Needed: 60,000 a year, two in each tape drive. One drives the cartridge loader, the other the threading arm.

- It sits on a gear motor's 3 mm shaft, 10 mm long, with a flat 1 mm from the axis that starts 2 mm from the motor's face.
- It drives an acetal wheel with 28 straight teeth, module 0.8, 20° pressure angle, up to 4 mm wide and 1.18 mm thick at the pitch line.
- The wheel's axis is square to the shaft and 16 mm from it; they mesh 13 mm from the motor's face.
- One turn moves the wheel by one tooth, and the wheel must not drive the motor back when the current is off.
- The motor is limited to 40 N mm.
- If the drive is dead, a 3 mm hexagon key must turn the worm from its free end.
- Nothing may turn outside a radius of 6 mm, or of 3.8 mm between 2 and 7 mm from the motor's face, where the sheet that carries the threading motor passes. The motor's screw heads stand 2.3 mm from its face.

One tooth per turn means a single start with a lead of π x 0.8 = 2.51 mm. The wheel's pitch radius is 11.2 mm, which leaves 4.8 for the worm. The lead angle is then 4.8°, and friction above about 0.08 holds the load.

Free-cutting brass C360 turns cleanly and runs well on greased acetal.

The thread is 11.2 mm across. Its groove is 1.45 mm wide at the pitch line against a 1.18 mm tooth, because the straight teeth lie slightly askew to the helix. Contact reaches at most 2.2 mm either side of the mesh; 6.2 mm of full thread covers that. Both ends are chamfered to below the root, so no thin thread end is left.

A plain 7 mm hub faces the motor and takes an M2 set screw on the shaft's flat. The screw is 2 mm long, so it ends 0.5 mm inside the hub's surface. The hub runs 0.3 mm from the sheet that carries the threading motor, and the motor can shift by 0.15 mm in its screw holes, which leaves 0.15 mm. A 7.4 mm hub would run only 0.1 mm from the sheet and could rub. The free end has a hexagon socket 3.06 mm across flats and 4 mm deep.

The model, in CadQuery:

```python
"""Worm. z = 0 is the hub's end, 3 mm from the motor's face. One start, right-handed, greased; a crest faces +x at the mesh. Both ends of the thread are chamfered to below its root."""

from math import cos, pi, radians, tan
import cadquery as cq

MODULE = 0.8
PRESSURE = 20
LEAD = pi * MODULE
WORM_D = 9.6
WORM_HUB = (7, 5)  # runs 0.3 from the sheet that carries the threading motor
WORM_LENGTH = 15
WORM_MESH = 10
WORM_BORE, WORM_GROOVE, WORM_SCREW_Z, WORM_CHAMFER = 3, 1.45, 2.5, 1.9  # the groove's width at the pitch line
KEY, KEY_DEPTH = 3.06, 4  # sockets for a 3 mm ball-end hexagon key, to unload by hand


def hexagon(z0, z1):
    """The socket for the key."""
    return cq.Workplane("XY", origin=(0, 0, z0)).polygon(6, KEY / cos(radians(30))).extrude(z1 - z0)


tip, root, slope = WORM_D / 2 + MODULE, WORM_D / 2 - 1.25 * MODULE, tan(radians(PRESSURE))
half = lambda r: WORM_GROOVE / 2 + (r - WORM_D / 2) * slope
groove = (
    cq.Workplane("XZ")
    .polyline([(root, -half(root)), (tip + 0.2, -half(tip + 0.2)), (tip + 0.2, half(tip + 0.2)), (root, half(root))])
    .close()
    .sweep(cq.Wire.makeHelix(LEAD, LEAD, WORM_D / 2), isFrenet=True)
)

bore, (hub, neck) = WORM_BORE / 2 + 0.01, WORM_HUB
worm = (
    cq.Workplane("XZ")
    .polyline([(bore, 0), (hub / 2, 0), (hub / 2, neck), (tip, neck + WORM_CHAMFER), (tip, WORM_LENGTH - WORM_CHAMFER),
               (tip - WORM_CHAMFER, WORM_LENGTH), (bore, WORM_LENGTH)])
    .close()
    .revolve(360, (0, 0, 0), (0, 1, 0))
    .rotate((0, 0, 0), (0, 0, 1), 90)
)
for k in range(-3, 3):
    worm = worm.cut(groove.translate((0, 0, WORM_MESH + (k - 0.5) * LEAD)))

screw = cq.Workplane("YZ").center(0, WORM_SCREW_Z).circle(2 / 2).extrude(-hub)
worm = worm.cut(screw).cut(hexagon(WORM_LENGTH - KEY_DEPTH, WORM_LENGTH))

result = worm
```
